On the following side of a measuring machine's bridge, two open ball bushings run along a fixed round shaft, and this part joins them to the bridge. Take the shaft's centre under the bridge's middle as datum. The bushing blocks are 70 mm long, with centres 50 mm to each side along the shaft, and their tops are 20 mm up with four M4 threads each, 24 mm apart across the shaft and 44 mm along it. The bridge plate's underside is 47 mm up and takes M6 screws at 10 mm across and 12 mm along, each way. The part carries 500 N downward. As the room's temperature changes from 20 °C to 30 or 10 °C, the aluminium bridge grows or shrinks by 0.16 mm across the shaft, measured against the steel table that carries the shaft, and this must not press the bushings hard sideways; they can roll a little round the shaft. Yearly need: 12.

A solid block would carry the weight but pass the bridge's growth straight into the bushings. So I mill an I-section from one block of 6061, 36 x 27 x 170 mm, with a web only 1.5 mm thick and 9 mm high.

- **Sideways:** the web's middle is 32.5 mm above the shaft, so 0.16 mm tilts it by 4.9 mrad. That takes about 1800 N mm, or 56 N at the bushings, and stresses the web to 32 MPa at its top, 37 mm above the shaft, where the moment is greatest.
- **Downward:** 500 N on 1.5 x 170 mm is 2 MPa.
- **Foot and head:** the foot is 8 mm thick. Its M4 screws go in from above, through 8 mm holes in the head, to reach the bushing blocks. The head is 10 mm thick and tapped M6 for the bridge.

The web is cut last, from both sides, so that the block stays stiff while the rest is machined.

The model, in build123d:

```python
"""Bushing riser. The origin is the middle of its top face, 47 mm above the shaft's centre; x runs across the shaft, y along it."""

from functools import cache
from build123d import *

UP = (0, 0, 1)
DOWN = (0, 0, -1)
CUT = Mode.SUBTRACT


def about(half, middle=0):
    return (middle - half, middle + half)


def grid(xs, ys, zs):
    """Every point with one of these x, y and z."""
    xs, ys, zs = (v if isinstance(v, tuple) else (v,) for v in (xs, ys, zs))
    return [(x, y, z) for x in xs for y in ys for z in zs]


QUARTER = 6.35
CLEAR = {3: 3.4, 4: 4.5, 5: 5.5, 6: 6.6, QUARTER: 7, 8: 9}
COUNTERBORE = {3: 6.5, 4: 8, 5: 10, 6: 11, QUARTER: 11}
TABLE_TOP = 780
STAGE_H = 78
PLATE_T = 12
DECK = TABLE_TOP + PLATE_T
SHAFT_RISE = 29
BUSHING_L, BUSHING_TOP, BUSHING_YS, BUSHING_SCREWS = 70, 20, about(50), (about(12), about(22))
RISER_SCREWS, RISER_TAPS = (BUSHING_SCREWS[0], tuple(y + d for y in BUSHING_YS for d in BUSHING_SCREWS[1])), (about(10), about(12))
RISER_GRIP = 8
RISER_HEAD = 10
RISER_WEB = 1.5
ADAPTER_T = 10
BEAM_LOW = DECK + STAGE_H + ADAPTER_T
RISER_H = BEAM_LOW - PLATE_T - (DECK + SHAFT_RISE + BUSHING_TOP)


def block(xs, ys, zs, mode=Mode.ADD):
    """A box between these limits."""
    with Locations((min(xs), min(ys), min(zs))):
        Box(*(abs(b - a) for a, b in (xs, ys, zs)), align=Align.MIN, mode=mode)


def bosses(d, length, places, way=UP, mode=Mode.ADD):
    with Locations(*[Plane(p, z_dir=way) for p in places]):
        Cylinder(d / 2, length, align=(Align.CENTER, Align.CENTER, Align.MIN), mode=mode)


def holes(d, depth, places, way=DOWN):
    bosses(d, depth, places, way, CUT)


def counterbores(size, depth, sink, places, way=DOWN):
    """Clearance holes for cap screws whose heads bear `sink` under the face."""
    holes(CLEAR[size], depth, places, way)
    holes(COUNTERBORE[size], sink, places, way)


@cache
def make_bushing_riser():
    ends = about(BUSHING_YS[1] + BUSHING_L / 2)
    with BuildPart() as riser:
        block(about(18), ends, (-RISER_H, 0))
        for side in (-1, 1):  # as the bridge grows, this web bends and the bushings roll a little round their shaft
            block((side * RISER_WEB / 2, side * 18), ends, (RISER_GRIP - RISER_H, -RISER_HEAD), CUT)
        counterbores(4, RISER_H, RISER_H - RISER_GRIP, grid(*RISER_SCREWS, 0))
        holes(6, RISER_HEAD, grid(*RISER_TAPS, 0))
    return riser.part


result = make_bushing_riser()
```
